- Keeps a leg's pivot journal in the lumbar block of an exoskeleton; 400 a year.
- The journal is 18 mm across and has an M4 thread in its end, 10.5 mm deep. The part is screwed to that end and turns with it.
- Behind the part, round the journal, lies a polymer thrust washer, 18 x 24 x 1 mm. The journal's end stands 0.1 mm proud of it, and that play must stay.
- All this sits in a round recess, 25 mm across and 4 mm deep, in the block's front face. The back frame is bolted against this face, so nothing may stand out of it.
- Load: a leg that lands 30° ahead under the greatest load pulls the journal backward with 900 x sin 30° = 450 N. The journal's bush takes the bending.
- Swings with each step; damp.

The recess leaves 4 - 1 - 0.1 = 2.9 mm for washer and screw head together. A raised head won't go in, so the screw is countersunk. An M4 head sinks 2.5 mm, and a disc of 2.8 mm holds all of it and still ends 0.1 mm below the block's face. At 24 mm across it covers the whole thrust washer and clears the recess by 0.5 mm all round. It clamps on the journal's end and not on the thrust washer, so tightening the screw doesn't take up the play. The 450 N press on a rim 3 mm wide outside the journal and push the disc off the journal's end, so only the screw's head holds it. From the middle of the rim to the edge of the countersink, 9 mm across, the lever is 10.5 - 4.5 = 6 mm. Round that edge the disc bends with 6 x 450 x 6 / (pi x 9 x 2.8²) = 73 MPa. 6061-T6 yields at 240 MPa, so it is enough. The part is turned and countersunk on the bar in one go and parted off; the outer edge is chamfered. Anodising covers it against the damp.

The model, in build123d:

```python
"""Root washer."""

from build123d import *

CLEAR = {3: 3.4, 4: 4.5, 5: 5.5, 6: 6.6}
SINK = 2.24  # ISO 10642 head over thread diameter
ROOT_WASHER = (24, 2.8)
ROOT_TAP = (4, 10.5)


def outline(corners, plane=Plane.XY):
    with BuildSketch(plane) as sketch:
        Polygon(*[c[:2] for c in corners], align=None)
        for u, v, r in (c for c in corners if len(c) > 2):
            fillet(sketch.vertices().sort_by_distance((u, v, 0))[0], r)
    return sketch.sketch


def section(profile):
    """Half of a turned piece, from diameters, heights and fillets."""
    return outline([(d / 2, *rest) for d, *rest in profile], Plane.XZ)


def drill(at, along, *steps):
    """Cuts a stepped hole: each step is a diameter and its depth."""
    for d, depth in steps:
        add(Solid.make_cylinder(d / 2, depth, Plane(at, z_dir=along)), mode=Mode.SUBTRACT)


def countersink(at, along, size, depth):
    drill(at, along, (CLEAR[size], depth))
    add(Solid.make_cone(SINK * size / 2, size / 2, (SINK - 1) * size / 2, Plane(at, z_dir=along)), mode=Mode.SUBTRACT)


def make_cap(d, thickness, size):
    """A chamfered disc on z = 0 that a countersunk screw holds."""
    with BuildPart() as cap:
        revolve(section([(0, 0), (d, 0), (d, 0.6 * thickness), (d - 0.8 * thickness, thickness), (0, thickness)]), Axis.Z)
        countersink((0, 0, thickness), (0, 0, -1), size, thickness)
    return cap.part


result = make_cap(*ROOT_WASHER, ROOT_TAP[0])
```
